On top of the robot's forearm is a service opening through which a fitter reaches two motors and their plugs. It needs a closure that keeps fingers and dropped screws out and comes off with a hex key.

Take the centre of the opening as datum, with x along the arm. The opening measures 62 mm in x and 78 mm in y, with 6 mm corners. The face round it is flat and 104 mm wide in y. Four M3 threads, 7 mm deep, stand at x ±28 and y ±47 mm. Nothing rests on it, though students will lean a hand there. It is used in a dry room. One per robot, 60 a year.

A flat opening on a flat face needs only a flat plate. Laser-cut 5052-H32 sheet needs no tooling and is light enough for a part that the arm carries about.

I make it 76 × 102 mm. That overlaps the opening by 7 mm along the arm and 12 mm across it, where the screws are, and leaves 1 mm to each edge of the 104 mm face. At 2 mm thick it stands up to a leaning hand over a 62 mm span.

The four holes are 3.4 mm, which gives M3 button screws some play against the casting's threads. Corners are rounded by 3 mm, and tumbling takes off the laser's burr, since hands touch the edge. It is anodised.

CAD program (OpenSCAD, mm):

```openscad
// Motor lid.

$fn = 96;

eps = 0.01;

clear = 3.4;  // clearance hole
lid_sheet = 2;
top_lid_size = [76, 102];
top_lid_screws = [56, 94];
radius = 3;

module rounded(size, radius) {
    offset(r = radius)
        square([size[0] - 2 * radius, size[1] - 2 * radius], center = true);
}

module holes(spacing, diameter, depth) {
    for (x = [-1, 1] * spacing[0] / 2, y = [-1, 1] * spacing[1] / 2)
        translate([x, y, -eps])
            cylinder(d = diameter, h = depth + 2 * eps);
}

difference() {
    linear_extrude(height = lid_sheet)
        rounded(top_lid_size, radius);
    holes(top_lid_screws, clear, lid_sheet);
}
```
